A rotary switch sits behind a front panel, and its shaft must run true in a knob's bezel whose place is fixed by another piece. Design the carrier that holds the switch.

Datum: the shaft's axis, seen from the front; x right, y up, mm.
- Two M3 pillars end at the carrier's front face, at (13, 9.5) and (−13, −9.5). Their screws come from behind, with 6 mm washers.
- The switch bears on the back. Its M10 bush is 7 long and takes a nut 2 thick, 14 across flats, in front.
- A 2 mm peg on the switch, at (−7.6, −5.7), stops it turning.
- Hand torque is up to 0.5 N m.
- Free room: 20 to the right, 16 above.

Indoor use, 4,000 a year.

A flat piece does it: a disc of 24 mm under the switch, with a 10 mm wide strap through the axis to both pillars. It is laser cut from 2 mm steel DC01 and zinc plated, which needs no tool of its own.

The bush hole is 10.2 mm. The pillar holes are 4 mm for M3 screws, so the switch can shift by 0.5 mm any way and be set true to the bezel before the screws are tightened; the 6 mm washers still cover the holes.

The peg's hole is 2.2 mm. At 0.5 N m the peg, 9.5 mm from the axis, pushes with 0.5 / 0.0095 = 53 N. Over 2 x 2 mm that is 13 MPa, which the steel carries easily.

CAD program (OpenSCAD, mm):

```openscad
// Switch plate. Carries the rotary switch behind the front panel.

$fn = 96;

SET_M3 = 4; // holes in which a piece is set true before its screws are tightened
SWITCH_POSTS = [[13, 9.5], [-13, -9.5]];
SWITCH_PEG = [-7.6, -5.7];
PLATE_T = 2;

module plate() {
    linear_extrude(PLATE_T)
        difference() {
            union() {
                circle(r = 12);
                hull()
                    for (p = SWITCH_POSTS)
                        translate(p) circle(d = 10);
            }
            circle(r = 5.1);
            for (p = SWITCH_POSTS)
                translate(p) circle(d = SET_M3);
            translate(SWITCH_PEG) circle(r = 1.1);
        }
}

plate();
```
